Inside the hollow last axis of a welding robot, a 15 mm torch cable bends and twists with every move. Design a liner that keeps it off the steel spindle and off the edge of the fixed housing above.

Heights run up from the tool face. The spindle has a recess 47 mm across up to 5 mm, then a 45 mm bore up to 61.7 mm. A disc screwed on from below fills the recess up to 3 mm. Above the spindle the housing has a 46 mm bore, which ends in an edge at 68 mm in front and behind. At the sides it runs on to 76.8 mm into two ears, whose faces stand 19 mm from the axis. The liner turns with the spindle, so it must not touch the housing. Leave at least 38 mm clear for the cable. It should come out without special tools when worn. We use 500 a year.

A cable that rubs needs a smooth, slippery wall that wears before the sheath does. Acetal gives that, and at 500 a year it is turned from tube without a mould.

The liner is 44.8 mm outside, so it slips into the 45 mm bore by hand. A foot, 46.7 mm across and 1.9 mm thick, lies in the 2 mm that the disc leaves in the recess. The disc shuts it in, and no screw or glue is needed.

The bore is 40 mm, which leaves a 2.4 mm wall and 12.5 mm of room on each side of the cable. The top stands at 70 mm, 2 mm above the housing's edge in front and behind, so there the cable bends over plastic. At the top a flare and a rounded corner open the bore to 43.8 mm. The outside clears the 46 mm housing bore by 0.6 mm all round.

A cable that leans more than 22° bears on the upper corner of the flare. Left sharp, that corner would cut into the sheath, so it has a 1 mm radius, which takes 0.7 mm of the 0.8 mm land. At the sides the ears stand 1 mm further in than the liner's bore, so a cable pushed sideways meets their edges at 76.8 mm. No liner with 38 mm clear fits between the ears, so the housing's designer is asked to give those edges a 1 mm radius. It then starts in line with the liner's bore.

CAD program (CadQuery, mm):

```python
"""J6 sleeve, for the last axis. z = 0 is the top of its foot, 5 mm above the tool face."""

import cadquery as cq

J6_BORE = 45
TOOL_PILOT = 47

J6_SLEEVE_LONG, J6_SLEEVE_BORE = 65, 40  # keeps the torch cable off the steel
J6_SLEEVE_OUT = [(TOOL_PILOT - 0.3, -1.9), (TOOL_PILOT - 0.3, 0), (J6_BORE - 0.2, 0), (J6_BORE - 0.2, J6_SLEEVE_LONG - 0.4), (J6_BORE - 1, J6_SLEEVE_LONG)]
J6_SLEEVE_IN = [(J6_SLEEVE_BORE + 2.4, J6_SLEEVE_LONG), (J6_SLEEVE_BORE, J6_SLEEVE_LONG - 3), (J6_SLEEVE_BORE, -1.9)]

result = (
    cq.Workplane("XZ")
    .polyline([(d / 2, z) for d, z in J6_SLEEVE_OUT + J6_SLEEVE_IN])
    .close()
    .revolve(360, (0, 0), (0, 1))
    .faces(">Z")
    .edges(cq.selectors.RadiusNthSelector(0))
    .fillet(1)  # the cable bends over the rounded corner
)
```
